The housing of a dial vacuum gauge hangs on the gauge's brass socket and keeps out anything thicker than 1 mm. The datum is the outside of its back, on the pointer's axis, y up.

- The socket bears on the inside of the back, with M4 threads at y = 0 and y = -30. The housing may shift by at most 0.15 mm on them.
- A 21 mm square on the socket passes down through the wall, centred 22 mm forward. Socket and works go in from the front as one unit. The works reach 43 mm from the axis, and the socket's 23 mm wide collar, just inside the wall, reaches 47.4 mm.
- The dial's four tabs, 4 mm wide, reach a 98 mm circle at y = 36 and y = -33. Their backs are 34.5 mm forward.
- Two bushes with 3.2 mm knurled shanks are fixed in the wall 37.2 mm forward, 30° below right and opposite.
- Inside the mouth sits a 96 mm glass, its front at 42.8 mm. A bezel with a 98.9 mm bore slips over the outside, back to 33 mm.
- 30,000 a year, indoors.

A plain cup does the job: 98 mm outside, 43 mm deep, in 0.6 mm DC01 steel. The 96.8 mm bore takes the glass with 0.4 mm around it. The blank is about 160 mm across plus an allowance for trimming, some 1.7 times the cup's diameter. Mild steel draws that in one stroke. The back corner has a 3 mm radius.

The stem opening is 21.6 mm wide, 0.3 mm more than the square on each side. It runs out to the rim, because the finished works must slide in from the front with the stem attached. The bezel closes most of what remains open.

Four 4.4 mm notches carry the dial's tabs. Their floors lie at 34.4 mm, which leaves 0.1 mm for paint. The screw holes are 4.3 mm, so the case can shift only 0.15 mm. The bush holes are 3.15 mm, so the knurls bite. All holes are pierced after drawing, which would distort them, and the case is then powder coated.

The part in CadQuery (millimetres):

```python
"""Case."""

import cadquery as cq

BEZEL_D = 100
CASE_D, CASE_H, CASE_T, CASE_R, STEM_PLAY, COAT_ROOM = 98, 43, 0.6, 3, 0.3, 0.1
SEAL_ANGLE = -30
BEZEL_SCREW_Z = 37.2
BUSH_SHANK = 3.2
BUSH_BITE = 0.05
CLEARANCE = {2: 2.4, 3: 3.4, 4: 4.3}  # ISO 273 holes; M4 is the fine one, to centre the case
STEM_Z = 22
SQUARE = 21
CASE_SCREW = 4
SCREW_YS = (0, -30)
DIAL_Z = 34.5
TAB_W = 4
TAB_PLAY = 0.4
TAB_YS = (36, -33)
TABS = [(0, y) for y in TAB_YS]  # unlike above and below, so that the dial fits one way up

case = (
    cq.Workplane("XY")
    .circle(CASE_D / 2)
    .extrude(CASE_H)
    .faces("<Z")
    .edges()
    .fillet(CASE_R)
    .faces(">Z")
    .shell(-CASE_T)
)

stem_opening = (
    cq.Workplane("XZ", origin=(0, 0, STEM_Z - SQUARE / 2 - STEM_PLAY))
    .rect(SQUARE + 2 * STEM_PLAY, CASE_H, centered=(True, False))
    .extrude(CASE_D)
    .edges("|Y")
    .fillet(CASE_T)
)

# notches that carry the dial
notches = (
    cq.Workplane("XY", origin=(0, 0, DIAL_Z - COAT_ROOM))
    .pushPoints(TABS)
    .rect(CASE_D, TAB_W + TAB_PLAY)
    .extrude(CASE_H)
)

screw_holes = (
    cq.Workplane("XY")
    .pushPoints([(0, y) for y in SCREW_YS])
    .circle(CLEARANCE[CASE_SCREW] / 2)
    .extrude(CASE_H, both=True)
)

wall_holes = (
    cq.Workplane("YZ", origin=(0, 0, BEZEL_SCREW_Z))
    .circle((BUSH_SHANK - BUSH_BITE) / 2)
    .extrude(BEZEL_D / 2, both=True)
    .rotate((0, 0, 0), (0, 0, 1), SEAL_ANGLE)
)

result = case.cut(stem_opening).cut(notches).cut(screw_holes).cut(wall_holes)
```
